Children brush past a robot's emergency stop and must not set it off by accident, while a teacher must be able to hit it with a flat palm. Design the guard round it, ten a year.

Zero is the chest's outer face, a 4 mm plastic wall with a 22.3 mm hole. The switch has a 22 mm neck, 14 mm long, which passes guard and wall and takes a 5 mm nut inside. Its collar is 29.4 across. Measured from the collar's underside, the red head spans 22 to 39 mm, is 40 mm across and latches after 5 mm. To release it, fingers must grip and pull or turn the head.

Room round the switch's axis: the arm comes within 44 mm in front, the backpack's opening ends 54 mm behind and 62 mm above. A child may lean on the guard with 200 N.

The guard must end below the head's face, and by more than the 5 mm that the head travels, or a palm stops short on the ring. I make it 33 mm high on a 3 mm floor. The head's face then stands at 42 mm, 9 mm proud, and latches after 5, so a flat palm works it with 4 mm to spare. The ring takes knocks from the side, up to its own height. It doesn't keep off a shoulder that slides over it: that meets the proud head, and a push of 5 mm stops the robot. So the guard prevents accidental stops only in part. To bar this one too, the ring would have to be at least 37 mm high, and then a flat palm would stop short. I put the palm first: a needless stop is a nuisance, a missed one a danger.

The neck has 14 mm for guard, wall and nut. Wall and nut take 9, so the 3 mm floor leaves 2 mm of thread.

The ring is 76 mm across, 6 mm clear of the arm. Inside it there is about 13 mm round the head. Two gaps, above and below, 26 mm wide at their foot and 47 at the top, let thumb and finger grip the head to release it.

At ten a year I print it in PA12, with walls of 3 to 4 mm and rounded rims, and paint it yellow. The edges of the two gaps are rounded by 1 mm, like the rims: left bare, they would be sharp, under 60° on the outside at the top, where children brush past and fingers reach in.

CAD program (FreeCAD, mm):

```python
"""Stop guard."""

import math

import FreeCAD as App
import Part
from FreeCAD import Vector

GUARD_D = 76
GUARD_H = 33
GUARD_FLOOR = 3


def outline(*corners):
    """A polygon in the XZ plane; a third number rounds that corner."""
    points = [Vector(c[0], 0, c[1]) for c in corners]
    starts, middles, ends = [], [], []
    for i, corner in enumerate(corners):
        point = points[i]
        radius = corner[2] if len(corner) > 2 else 0
        back = (points[i - 1] - point).normalize()
        ahead = (points[(i + 1) % len(points)] - point).normalize()
        half = back.getAngle(ahead) / 2
        setback = radius / math.tan(half)
        starts.append(point + back * setback)
        middles.append(point + (back + ahead).normalize() * (radius / math.sin(half) - radius))
        ends.append(point + ahead * setback)

    edges = []
    for i, corner in enumerate(corners):
        edges.append(Part.LineSegment(ends[i - 1], starts[i]).toShape())
        if len(corner) > 2 and corner[2]:
            edges.append(Part.Arc(starts[i], middles[i], ends[i]).toShape())
    return Part.Face(Part.Wire(edges))


def mirrored(*half):
    """A polygon from the corners of its right half."""
    return outline(*half, *[(-c[0], *c[1:]) for c in half[::-1]])


def turned(*corners):
    """Revolves (radius, z) corners about z."""
    return outline(*corners).revolve(Vector(0, 0, 0), Vector(0, 0, 1), 360)


r = GUARD_D / 2
guard = turned((11.2, 0), (r, 0, 1), (r - 2, GUARD_H), (r - 5, GUARD_H), (r - 4, GUARD_FLOOR, 2), (11.2, GUARD_FLOOR))

# finger gaps
gap = mirrored((13, 14, 6), (24, GUARD_H + 1))
gap.translate(Vector(0, -r - 1, 0))
guard = guard.cut(gap.extrude(Vector(0, 2 * (r + 1), 0)))

rims = [e for e in guard.Edges if e.BoundBox.ZMin > GUARD_H - 0.1]
# the straight edges below the rims run through the wall, between the sides of a gap
gaps = [e for e in guard.Edges if 10 < e.BoundBox.ZMin <= GUARD_H - 0.1 and not isinstance(e.Curve, Part.Line)]
guard = guard.makeFillet(1, rims + gaps)  # rims and gaps at once, so that the corners between them are round too

result = guard
Part.show(result)
```
